Fixed foot of a 200 kg welding robot, 1,500 a year, in weld spatter. Heights from the floor; x forward and y left from the turning axis.

- Floor: M24 pairs on four sides, 455 out, 184 apart; 20 mm pins at y ±476.
- Reducer, oil-filled: face at 286, pilot 360 × 6, O-ring 248 × 2, 24 M12 on 300 from below. Torque 11 kN m, tilt 20 kN m. Oil drains with covers on.
- End stop: two 30 mm rods along y at x 249, heights 328 and 378, held from y 116 to 150 each side; 45 kN.
- Covers: inner radius 393, from 110 up; M6 at 122, at 8, 68, 90, 112 and 158° each side.
- Cable tray at 136: M6 at radius 303 on four sides; clamp at y −354, M6 74 apart.
- Connector box: plane x −398, height 272, M8 on 396 × 200; M6 earth point nearby.
- Zeroing hole: 5 mm at x −384, y 198, height 430.
- Rotating platform at 460; its stop lug reaches down to 409, out to radius 273. The reducer's case turns with it: 392 across from 298, 440 across from 370 with its screw heads.

Tilt governs, and many faces at different heights must hang together, so I cast the base in ductile iron on sand cores and machine it from above, below and the sides.

A hollow conical pedestal carries the reducer. With 11 mm of wall at a mean radius of 194, 20 kN m gives 20,000,000 / (π × 194² × 11) = 15 MPa. Its roof is 30 mm thick under the reducer's screws, which a fitter reaches from inside. Four hollow feet, joined by a ring, lead the load to the floor bolts. Across 910 mm, the tilt pulls one pair with about 22 kN.

The roof dips into an oil sump with an 11 mm floor. Two drillings lead from it down a rib to a drain at height 85, between two feet and below the covers.

Two ears on the pedestal hold the stop's rods. Two rear posts carry the connector box; one has the zeroing hole in its top and a milled bare flat for the earth lug.

CAD program (CadQuery, mm):

```python
"""Base."""

import math
import cadquery as cq

STOCK, DRAFT, LEAD = 3, 1.5, 0.5  # on machined faces of castings; degrees; lead-in chamfers
PILOT_PLAY = 0.15  # on a milled seat over 100 across, which takes a bought unit's pilot
CORD, RECESS = 2, (5.4, 1.5)  # static O-ring; its recess over the ring's bore less one cord, and its depth: squeezed by a quarter
PITCH = {6: 1, 8: 1.25}
CLEAR = {12: 13.5, 24: 26}
DRILL_POINT = 140
GEAR_CARRIER, GEAR_LENGTH = 360, 137
CARRIER_RING = (300, 24, 12)  # circle, count, screw
PILOT_DEPTH, CARRIER_GRIP = 6, 30
FOOT_RING, FOOT_RING_HIGH = (420, 465), 24
FOOT_R, FOOT_HIGH, FOOT_SPAN, LEG_WIDE, BASE_WALL = 452, 110, 58, 150, 11
FLOOR_PAD_R, FLOOR_PAD_LONG, FLOOR_PAD_WIDE, FLOOR_PAD_HIGH, FLOOR_GAP, FLOOR_BOLT = 500, 84, 260, 36, 4, (455, 92)
PEDESTAL_R = (215, 194)  # at the floor and at the top
A1_FACE = 440
A1_OIL_ROOM = 17
PEDESTAL_TOP = A1_FACE - A1_OIL_ROOM - GEAR_LENGTH
DRUM_R = 393
DRUM_SCREWS, DRUM_SCREW_Z = (8, 68, 90, 112, 158), 122
TRAY_Z = 136
LOOP_R = 340
CLAMP_R = 354  # of the cable clamp on the tray
DRAIN_ANGLE, DRAIN_Z, DRAIN_RIB, FALL_PLUG = 135, 85, (214, 56, 40), (18, 1.5)  # the rib's radius, depth and width; the thread over its long drilling
POST_X, POST_Y, POST, POST_TOP = -398, 198, 40, 430
STOP_X, STOP_EAR, STOP_EAR_TOP, STOP_ROD_Z, STOP_ROD_D = 249, (116, 150), 404, (328, 378), 30
CONNECTOR_BOX_WIDE, CONNECTOR_BOX_SCREW, CONNECTOR_BOX_FEET = 300, 8, (2 * POST_Y, 200)
CONNECTOR_BOX_Z = 272
BASE_EARTH_AT = (-382, 183, 388)
EARTH_FLAT = (64, 22, 75)  # milled down from the top of a post, on its inner side: a bare, square seat for the earth lug
HUB_RELIEF = 230
CARRIER_SEAL = 248
HOLDER_SCREWS = 74
PLUG_THREAD = (16, 1.5)
ZERO_PIN = 5  # comes down through the platform and drops into the base when the axis stands at zero


def turn(angle):
    return cq.Location((0, 0, 0), (0, 0, 1), angle)


def polar(r, angle):
    return r * math.cos(math.radians(angle)), r * math.sin(math.radians(angle))


def revolved(outline):
    """A solid about z from (diameter, z) corners."""
    points = [(d / 2, z) for d, z in outline]
    return cq.Workplane("XZ").polyline(points).close().revolve(360, (0, 0, 0), (0, 1, 0))


def drill_tip(d, depth, angle=DRILL_POINT):
    return 0, -depth - d / 2 / math.tan(math.radians(angle / 2))


def tapped(d, depth, pitch=None, drilled=None, point=DRILL_POINT):
    """The cutter of a threaded hole, down from z = 0."""
    pitch = pitch or PITCH[d]
    drilled = drilled or depth + 3 * pitch
    core = d - pitch
    return revolved([(0, 1), (d, 1), (d, -depth), (core, -depth), (core, -drilled), drill_tip(core, drilled, point)])


def spread(cutter, places):
    return cq.Workplane("XY").newObject([cutter.val().moved(place) for place in places])


def block(at, long, wide, radius, high, taper=0):
    """An upright block with round corners."""
    plan = cq.Sketch().rect(long, wide).vertices().fillet(radius)
    return cq.Workplane("XY", origin=at).placeSketch(plan).extrude(high, taper=taper)


def boss(at, d, high, draft=0):
    """A round boss or, subtracted, a cored hole."""
    top = d - 2 * high * math.tan(math.radians(draft))
    return revolved([(0, 0), (d, 0), (top, high), (0, high)]).translate(at)


QUARTERS = (0, 90, 180, 270)
FLOOR_PAD_X = FLOOR_PAD_R - FLOOR_PAD_LONG / 2
FLOOR_BOLTS = [
    (turn(a) * cq.Location((FLOOR_BOLT[0], side * FLOOR_BOLT[1], 0))).toTuple()[0][:2]
    for a in QUARTERS
    for side in (-1, 1)
]


def foot_plan(outer, inset):
    """A foot seen from above: an arc of the rim and the leg that ties it to the pedestal."""
    tip = (2 * inset, 0)
    half_span = FOOT_SPAN / 2 - inset / 10
    leg_x, leg_long = PEDESTAL_R[1] - 10 + 4 * inset, LOOP_R - PEDESTAL_R[1] + 30 - 3 * inset
    return (
        cq.Sketch()
        .polygon([tip, polar(600, -half_span), polar(600, half_span), tip])
        .circle(outer - inset, mode="i")
        .circle(LOOP_R + 15 + inset, mode="s")
        .push([(leg_x + leg_long / 2, 0)])
        .rect(leg_long, LEG_WIDE - 2 * inset)
        .reset()
        .clean()
        .vertices()
        .fillet(16 - inset)
    )


def foot_room(wall):
    room = (
        cq.Workplane("XY", origin=(0, 0, FLOOR_GAP))
        .placeSketch(foot_plan(FOOT_R + 3, wall))
        .extrude(FOOT_HIGH - FLOOR_GAP - wall, taper=DRAFT)
    )
    room = room.union(block((290, 0, FOOT_HIGH - 20), 132 - 2 * wall, LEG_WIDE - 12 - 2 * wall, 10, TRAY_Z - FOOT_HIGH + 17 - wall, DRAFT))
    for side in (-1, 1):
        room = room.cut(boss((FLOOR_BOLT[0], side * FLOOR_BOLT[1], -STOCK), 84 + 2 * wall, TRAY_Z, -DRAFT))
    return room


def base_foot():
    foot = (
        cq.Workplane("XY", origin=(0, 0, FLOOR_GAP))
        .placeSketch(foot_plan(FOOT_R + 3, 0))
        .extrude(TRAY_Z - FLOOR_GAP - 2, taper=DRAFT)
    )
    foot = foot.cut(revolved([(2 * DRUM_R, FOOT_HIGH), (2 * FOOT_R - 16, FOOT_HIGH), (2 * FOOT_R + 24, FOOT_HIGH - 20), (2 * FOOT_R + 24, TRAY_Z), (2 * DRUM_R - 1, TRAY_Z)]))
    foot = foot.cut(foot_room(BASE_WALL))
    for side in (-1, 1):
        foot = foot.cut(boss((FLOOR_BOLT[0], side * FLOOR_BOLT[1], FLOOR_PAD_HIGH), 84, FOOT_HIGH, -DRAFT))

    # the floor pad, drafted both ways from the parting line
    pad_top = block((FLOOR_PAD_X, 0, FLOOR_GAP), FLOOR_PAD_LONG, FLOOR_PAD_WIDE, 24, FLOOR_PAD_HIGH - FLOOR_GAP, 3)
    pad_bottom = (
        block((0, 0, 0), FLOOR_PAD_LONG, FLOOR_PAD_WIDE, 24, FLOOR_GAP, 1)
        .rotate((0, 0, 0), (1, 0, 0), 180)
        .translate((FLOOR_PAD_X, 0, FLOOR_GAP))
    )
    tray_pad = block((LOOP_R, 0, TRAY_Z - 4), 96, 96, 10, 4, 5)
    return foot.union(pad_top).union(pad_bottom).union(tray_pad)


def base_casting():
    inner, outer = (2 * r for r in FOOT_RING)
    base = revolved([(inner, FLOOR_GAP), (outer, FLOOR_GAP), (outer - 2, FOOT_RING_HIGH - 6), (outer - 14, FOOT_RING_HIGH), (inner + 4, FOOT_RING_HIGH)])
    foot = base_foot()
    for a in QUARTERS:
        base = base.union(foot.rotate((0, 0, 0), (0, 0, 1), a))
    low, top = (2 * r for r in PEDESTAL_R)
    base = base.union(revolved([(0, FLOOR_GAP), (low, FLOOR_GAP), (top, PEDESTAL_TOP + PILOT_DEPTH), (0, PEDESTAL_TOP + PILOT_DEPTH)]))
    drain_rib = block((DRAIN_RIB[0] - 8, 0, FLOOR_GAP), DRAIN_RIB[1] + 16, DRAIN_RIB[2] + 6, 10, PEDESTAL_TOP + PILOT_DEPTH - FLOOR_GAP, 1)
    base = base.union(drain_rib.rotate((0, 0, 0), (0, 0, 1), DRAIN_ANGLE))
    for side in (-1, 1):
        base = base.union(block((POST_X + POST / 2 - 6, side * POST_Y, FLOOR_GAP), POST + 8, POST + 8, 12, POST_TOP - FLOOR_GAP, 1))
        # cored flat for the connector box
        base = base.cut(cq.Workplane("XY", origin=(POST_X - 6, side * POST_Y, CONNECTOR_BOX_Z + 8)).box(12, POST + 28, CONNECTOR_BOX_WIDE + 24))

    # the trailing stop's two ears
    ear = [(100, 170), (175, 170), (STOP_X + 24, 280), (STOP_X + 24, STOP_EAR_TOP), (STOP_X - 54, STOP_EAR_TOP), (STOP_X - 54, 362), (164, PEDESTAL_TOP + 12), (164, PEDESTAL_TOP), (100, PEDESTAL_TOP)]
    ear_plan = cq.Sketch().polygon([*ear, ear[0]]).vertices().fillet(5)
    for y in (-STOP_EAR[0], STOP_EAR[1]):
        base = base.union(cq.Workplane("XZ", origin=(0, y, 0)).placeSketch(ear_plan).extrude(STOP_EAR[1] - STOP_EAR[0]))
    base = base.union(block((STOP_X - 46, 0, PEDESTAL_TOP - 18), 112, 2 * STOP_EAR[0] + 20, 4, 16))

    roof = PEDESTAL_TOP - CARRIER_GRIP - STOCK
    base = base.cut(revolved([(0, -STOCK), (low - 2 * BASE_WALL, -STOCK), (top - 2 * BASE_WALL + 10, roof - 30), (top - 44, roof), (0, roof)]))
    return base.cut(boss((0, 0, roof + BASE_WALL), HUB_RELIEF - 2, 40, -3))  # the oil sump


base = base_casting()

# the gear's seat, with the recess of its seal
seat, seat_top = GEAR_CARRIER + PILOT_PLAY, PEDESTAL_TOP + PILOT_DEPTH
recess = CARRIER_SEAL - CORD + RECESS[0]
base = base.cut(
    revolved([
        (0, seat_top), (seat + 2 * LEAD, seat_top), (seat, seat_top - LEAD), (seat, PEDESTAL_TOP),
        (recess, PEDESTAL_TOP), (recess, PEDESTAL_TOP - RECESS[1]), (0, PEDESTAL_TOP - RECESS[1]),
    ])
)

# the gear's bolts, reached through the hollow pedestal
circle, count, screw = CARRIER_RING
base = base.cut(
    cq.Workplane("XY", origin=(0, 0, PEDESTAL_TOP - CARRIER_GRIP))
    .circle(circle / 2 + 12)
    .circle(circle / 2 - 12)
    .extrude(-STOCK - 1)
)
base = base.cut(
    cq.Workplane("XY", origin=(0, 0, PEDESTAL_TOP + 1))
    .polarArray(circle / 2, 180 / count, 360, count)
    .circle(CLEAR[screw] / 2)
    .extrude(-CARRIER_GRIP - STOCK - 2)
)

# floor bolts and locators
floor_pads = cq.Workplane("XY", origin=(0, 0, FLOOR_PAD_HIGH))
base = base.copyWorkplane(floor_pads).pushPoints(FLOOR_BOLTS).cboreHole(CLEAR[24], 48, 2)
base = base.copyWorkplane(floor_pads).pushPoints([(0, side * (FLOOR_PAD_R - 24)) for side in (-1, 1)]).hole(20)

# tray screws, inward of the pad's middle, clear of the cables that move on the tray; and the cable clamp's
tray_places = [turn(a) * cq.Location((LOOP_R - HOLDER_SCREWS / 2, 0, TRAY_Z)) for a in QUARTERS]
tray_places += [cq.Location((side * HOLDER_SCREWS / 2, -CLAMP_R, TRAY_Z)) for side in (-1, 1)]
base = base.cut(spread(tapped(6, 18), tray_places))

# earth lug
base = base.cut(
    cq.Workplane("XY", origin=(BASE_EARTH_AT[0], BASE_EARTH_AT[1] - EARTH_FLAT[1] / 2, POST_TOP - EARTH_FLAT[2]))
    .box(EARTH_FLAT[0], EARTH_FLAT[1], EARTH_FLAT[2] + 1, centered=(True, True, False))
)
base = base.cut(spread(tapped(6, 14), [cq.Plane.named("XZ", BASE_EARTH_AT).location]))

# connector box
connector_places = [
    cq.Plane.named("ZY", (POST_X, i * CONNECTOR_BOX_FEET[0] / 2, CONNECTOR_BOX_Z + j * CONNECTOR_BOX_FEET[1] / 2)).location
    for i in (-1, 1)
    for j in (-1, 1)
]
base = base.cut(spread(tapped(CONNECTOR_BOX_SCREW, 15), connector_places))

# drum screws
drum_face = cq.Plane.named("YZ", (DRUM_R, 0, DRUM_SCREW_Z)).location
base = base.cut(spread(tapped(6, 12), [turn(side * a) * drum_face for side in (1, -1) for a in DRUM_SCREWS]))

# the trailing stop's rods
base = base.cut(
    cq.Workplane("XZ")
    .pushPoints([(STOP_X, z) for z in STOP_ROD_Z])
    .circle(STOP_ROD_D / 2)
    .extrude(STOP_EAR[1] + 1, both=True)
)

# the drain: a long drilling down the rib, a way in from the sump and a way out
fall = tapped(FALL_PLUG[0], 13, FALL_PLUG[1], PEDESTAL_TOP + PILOT_DEPTH - DRAIN_Z + 9, point=118)
base = base.cut(spread(fall, [turn(DRAIN_ANGLE) * cq.Location((DRAIN_RIB[0], 0, PEDESTAL_TOP + PILOT_DEPTH))]))
rib_face = DRAIN_RIB[0] + DRAIN_RIB[1] / 2
for x, z, deep in ((rib_face - 5, PEDESTAL_TOP - 15, 127), (rib_face - 1.5, DRAIN_Z, 26)):
    place = turn(DRAIN_ANGLE) * cq.Plane.named("YZ", (x, 0, z)).location
    base = base.cut(spread(tapped(PLUG_THREAD[0], 13, PLUG_THREAD[1], deep), [place]))

# zero pin
zero_hole = revolved([(0, 1), (ZERO_PIN, 1), (ZERO_PIN, -8), drill_tip(ZERO_PIN, 8)])
base = base.cut(zero_hole.translate((POST_X + POST / 2 - 6, POST_Y, POST_TOP)))

result = base
```
